The robot's decks are 2 mm steel sheets, held at their sides about 400 mm apart, by posts 25 mm ahead of the drive axle. The lower deck's sides are folded down by 17.5 mm, and the folds reach forward to 198 mm ahead of that axle. At its front edge, 269 mm ahead, a guest may lean on the sill with 100 N, and the doors underneath have only 1 mm of air. Please stop the sag.

Take the deck's underside as z = 0 and its middle as x = 0. Below the deck, door cranks sweep with their top faces at z = −20. Bearing housings end 172 mm ahead of the drive axle. The door switches' screws stand 1.6 mm out of the deck's underside, the foremost reaching to 188.4, and door locks begin at 199, so your strip of room lies between these screws and the locks, within x = ±177. Nothing may stand up through the deck beyond a low screw head. Two decks a robot, 6,000 pieces a year, indoors.

The sheet is too thin to span 400 mm alone, and what it lacks is height. A bright steel flat bar, 6 × 16 mm and set on edge, has 6 × 16³ / 12 = 2,048 mm⁴. With 100 N in the middle of a 400 mm span it bends by 0.3 mm. The stress is about 39 MPa. Laid flat, the same bar would sag seven times as much and touch the doors.

The bar alone doesn't keep the sill off the doors, though. The sill's edge lies 76 mm ahead of it, on bare sheet. A strip of that sheet 200 mm wide has 133 mm⁴. Free to tilt on the bar, and held by the side posts 168 mm behind, it sags at the edge by 100 × 76² × (168 + 76) / (3 × 210,000 × 133) = 1.7 mm. Its lever also loads the bar with 145 N, which gives 57 MPa and another 0.65 mm at the edge. The bar's ends hang on the deck's folded sides, 168 mm ahead of the posts. A fold with 20 mm of the sheet beside it has about 2,700 mm⁴. Under half of the 145 N it sinks there by 73 × 168³ / (3 × 210,000 × 2,700) = 0.2 mm, which adds 0.3 at the edge. So the sill can sink by about 2.6 mm, 1.6 more than there is air. No bar in this strip of room can reach further forward, so I'm asking the doors' designer to make the top edges of the doors under this sill 2 mm lower, before the doors are made. That gives 3 mm of air, of which 3 − 2.6 = 0.4 mm is left under the guest's 100 N. The bar itself stays the same.

At 16 mm high it stays 4 mm above the cranks. It is 350 mm long and 6 wide. With its middle 193 mm ahead of the drive axle, it clears the switches' screws by 1.6 mm and the locks by 3.

Stock bar needs only sawing, drilling and tapping, then zinc plating. Four M3 threads, 6 mm deep, are tapped into the upper edge, so the screws come down through the deck and only their low heads stand above it.

CAD program (build123d, mm):

```python
"""Deck bar. Stiffens a deck's front from below, over the sweep of the cranks.

z = 0 is the deck's underside; y = 0 is the bar's own middle, 193 mm ahead of the drive axle.
"""

import math
from build123d import *

DECK_BAR = (350, 6, 16)
DECK_BAR_SCREW_X = (-168, -55, 55, 168)
DECK_BAR_THREAD = 6
PITCH = {2: 0.4, 3: 0.5, 4: 0.7, 5: 0.8, 6: 1}
X = Vector(1, 0, 0)
Z = Vector(0, 0, 1)
CUT = Mode.SUBTRACT


def tan(degrees):
    return math.tan(math.radians(degrees))


def facing(at, way):
    """A place whose z points the given way."""
    way = Vector(way).normalized()
    return Location(Plane(Vector(at), x_dir=X if abs(way.X) < 1e-6 else Z.cross(way), z_dir=way))


def outline(corners):
    """A face through corners (u, v) or (u, v, radius)."""
    face = Face(Wire.make_polygon([c[:2] for c in corners]))
    for u, v, radius in (c for c in corners if len(c) == 3):
        face = face.fillet_2d(radius, [face.vertices().sort_by_distance((u, v, 0))[0]])
    return face if face.normal_at().Z > 0 else -face


def tapped(points, way, d, depth):
    """Blind threads, drilled three pitches deeper."""
    core, drilled = (d - PITCH[d]) / 2, depth + 3 * PITCH[d]
    hole = Solid.revolve(Plane.XZ * outline([(0, 0), (d / 2, 0), (d / 2, depth), (core, depth), (core, drilled), (0, drilled + core / tan(59))]), 360, Axis.Z)
    add([facing(p, way) * hole for p in points], mode=CUT)


with BuildPart() as bar:
    Box(*DECK_BAR, align=(Align.CENTER, Align.CENTER, Align.MAX))
    tapped([(x, 0, 0) for x in DECK_BAR_SCREW_X], -Z, 3, DECK_BAR_THREAD)

result = bar.part
```
